- The last gear in a walking toy. It drives the crankshaft through an overload clutch and must turn loose when a child holds a leg.
- Datum: crankshaft axis, z along it.
- Driven 5:1 by an acetal pinion: 10 teeth, module 0.5, pressure angle 20°, profile shift +0.35, 6.2 mm over the tips, 15.05 mm away, teeth from z −3.2 to 3.2.
- Runs on a 7 mm acetal journal.
- Clutch flange against its lower face at z −1.2: six radial ridges, 0.7 mm high, 45° flanks, 2.2 mm wide at the foot, from 4.4 to 6.4 mm radius.
- A coil spring, 9 mm outside and 0.8 mm wire, presses on its upper face at z 1.8 with 11 to 12.5 N.
- When the clutch slips, the gear rides up 0.7 mm and must stay in mesh.
- 60 rpm; slips at 100 mN m. Greased, 200,000 a year.

Five to one from ten teeth means 50 teeth, and the pinion and journal are acetal, so the gear is PA6. It is 3 mm thick. At slip the teeth carry 100 / 12.5 = 8 N. To suit the shifted pinion they are longer and thinner than standard teeth: 1.28 mm high and 0.95 mm thick at the root. With all the load at the tip of one tooth, that is about 6 × 8 × 1.28 / (3 × 0.95²) = 23 MPa at its root, half of the 45 MPa or so at which moist PA6 yields. Riding up 0.7 mm takes its top to z 2.5, still within the pinion.

Six grooves in the lower face match the ridges, cut 0.03 mm larger at the flanks and in depth, and 0.12 mm longer at each end, for clearance. Making the clutch half part of the gear saves a piece and a joint.

The upper face is dished 1.1 mm deep between 5.4 and 10.3 mm radius. This evens out the thickness and so the shrinkage of the toothed rim. Inside 5.4 mm the face stays flat for the spring. At least 1.1 mm of plastic remains between dish and grooves. The 7.15 mm bore lets the gear turn and slide on its journal.

The model, in build123d:

```python
"""Output gear."""

import math
from build123d import *

RIB_DRAFT = 0.5
MODULE = 0.5
PRESSURE_ANGLE = 20
BACKLASH = 0.05
PINION_TEETH = 10
OUTPUT_TEETH = 50
PINION_SHIFT, PINION_TIP_D, WHEEL_SHIFT, WHEEL_ADDENDUM, DEDENDUM = 0.35, 6.2, -0.25, 1.15, 1.4
CLOSE_FIT = 0.15
OUTPUT_Z = (-1.2, 1.8)
CLUTCH_H = 0.7
CLUTCH_RING = (4.4, 6.6)
CLUTCH_TEETH = 6
JOURNAL_D = 7


def slope(degrees):
    return math.tan(math.radians(degrees))


def polar(radius, degrees, at=(0, 0)):
    return at[0] + radius * math.cos(math.radians(degrees)), at[1] + radius * math.sin(math.radians(degrees))


def contour(corners, grow=0.0, z=0.0):
    """An outline as a wire at the height z, moved outward by grow."""
    points = [Vector(c[0], c[1], z) for c in corners]
    sense = math.copysign(1, sum(a.cross(b).Z for a, b in zip(points, points[1:] + points[:1])))
    turns = []
    for k, point in enumerate(points):
        a, b = (point - points[k - 1]).normalized(), (points[(k + 1) % len(points)] - point).normalized()
        bend, inward = math.atan2(a.cross(b).Z, a.dot(b)), (b - a).normalized()
        convex = math.copysign(1, bend) * sense
        point -= inward * (convex * grow / math.cos(bend / 2))
        if radius := sum(corners[k][2:]):
            radius = max(radius + convex * grow, 0.2)
            reach = radius * math.tan(abs(bend) / 2)
            turns.append((point - a * reach, point + inward * (radius / math.cos(bend / 2) - radius), point + b * reach))
        else:
            turns.append((point,))
    edges = []
    for turn, following in zip(turns, turns[1:] + turns[:1]):
        if len(turn) > 1:
            edges.append(Edge.make_three_point_arc(*turn))
        edges.append(Edge.make_line(turn[-1], following[0]))
    return Wire(edges)


def prism(corners, z0, z1, draft=RIB_DRAFT, grow=0.0):
    """An outline drawn from z0 to z1. It narrows by the draft, or widens if that is negative."""
    if not draft:
        return Solid.extrude(Face(contour(corners, grow, z0)), (0, 0, z1 - z0))
    return Solid.make_loft([contour(corners, grow, z0), contour(corners, grow - abs(z1 - z0) * slope(draft), z1)], ruled=True)


def spun(points, at=(0, 0)):
    """A solid of revolution about Z from corners (radius, z, rounding)."""
    return Pos(*at) * Rot(0, 0, 127) * Solid.revolve(Plane.XZ * Face(contour(points)), 360, Axis.Z)


def toothed(teeth):
    """The section of an involute spur gear with a tooth on +X."""
    shift = PINION_SHIFT if teeth == PINION_TEETH else WHEEL_SHIFT
    pitch = MODULE * teeth / 2
    base, root = pitch * math.cos(math.radians(PRESSURE_ANGLE)), pitch + MODULE * (shift - DEDENDUM)
    tip = PINION_TIP_D / 2 if teeth == PINION_TEETH else pitch + MODULE * (shift + WHEEL_ADDENDUM)
    involute = lambda r: math.tan(a := math.acos(min(base / r, 1))) - a
    half = lambda r: math.degrees((MODULE * (math.pi / 2 + 2 * shift * slope(PRESSURE_ANGLE)) - BACKLASH) / (2 * pitch) + involute(pitch) - involute(r))
    start, edges = max(base, root), []
    flank = [start, (start + tip) / 2, tip]
    for k in range(teeth):
        at = lambda r, way, tooth=k: polar(r, 360 * tooth / teeth + way * half(r))
        edges += [Edge.make_three_point_arc(*(at(r, -1) for r in flank)), Edge.make_line(at(tip, -1), at(tip, 1)), Edge.make_three_point_arc(*(at(r, 1) for r in flank[::-1]))]
        if start - root > 0.05:
            edges += [Edge.make_line(at(start, 1), at(root, 1)), Edge.make_line(at(root, 1), at(root, -1, k + 1)), Edge.make_line(at(root, -1, k + 1), at(start, -1, k + 1))]
        else:
            edges.append(Edge.make_line(at(start, 1), at(start, -1, k + 1)))
    return Face(Wire(edges))


def teeth_between(teeth, z0, z1):
    return Solid.extrude(Pos(0, 0, z0) * toothed(teeth), (0, 0, z1 - z0))


def bore(d, z0, z1, at=(0, 0), lead=0.3):
    """A straight bore with a lead-in at each end."""
    return spun([(0, z0), (d / 2 + lead, z0), (d / 2, z0 + lead), (d / 2, z1 - lead), (d / 2 + lead, z1), (0, z1)], at)


def dish(r0, r1, z, deep):
    """The recess that thins a wheel to its web."""
    return spun([(r0, z), (r0 + 0.1, z + deep), (r1 - 0.1, z + deep), (r1, z)])


def clutch_teeth(grow=0.0):
    """Radial ridges with flanks of 45 degrees, between the clutch hub and the output gear."""
    z0, z1 = OUTPUT_Z[0], OUTPUT_Z[0] + CLUTCH_H + grow
    ridge = Plane.YZ * prism([(-1.1 - grow, z0), (1.1 + grow, z0), (1.1 - CLUTCH_H, z1), (CLUTCH_H - 1.1, z1)], CLUTCH_RING[0] - 4 * grow, CLUTCH_RING[1] - 0.2 + 4 * grow, 0)
    return [Rot(0, 0, 360 * k / CLUTCH_TEETH) * ridge for k in range(CLUTCH_TEETH)]


with BuildPart() as gear:
    add(teeth_between(OUTPUT_TEETH, *OUTPUT_Z))
    add([dish(5.4, 10.3, OUTPUT_Z[1], -1.1), bore(JOURNAL_D + CLOSE_FIT, *OUTPUT_Z, lead=0.2), *clutch_teeth(0.03)], mode=Mode.SUBTRACT)

result = gear.part
```
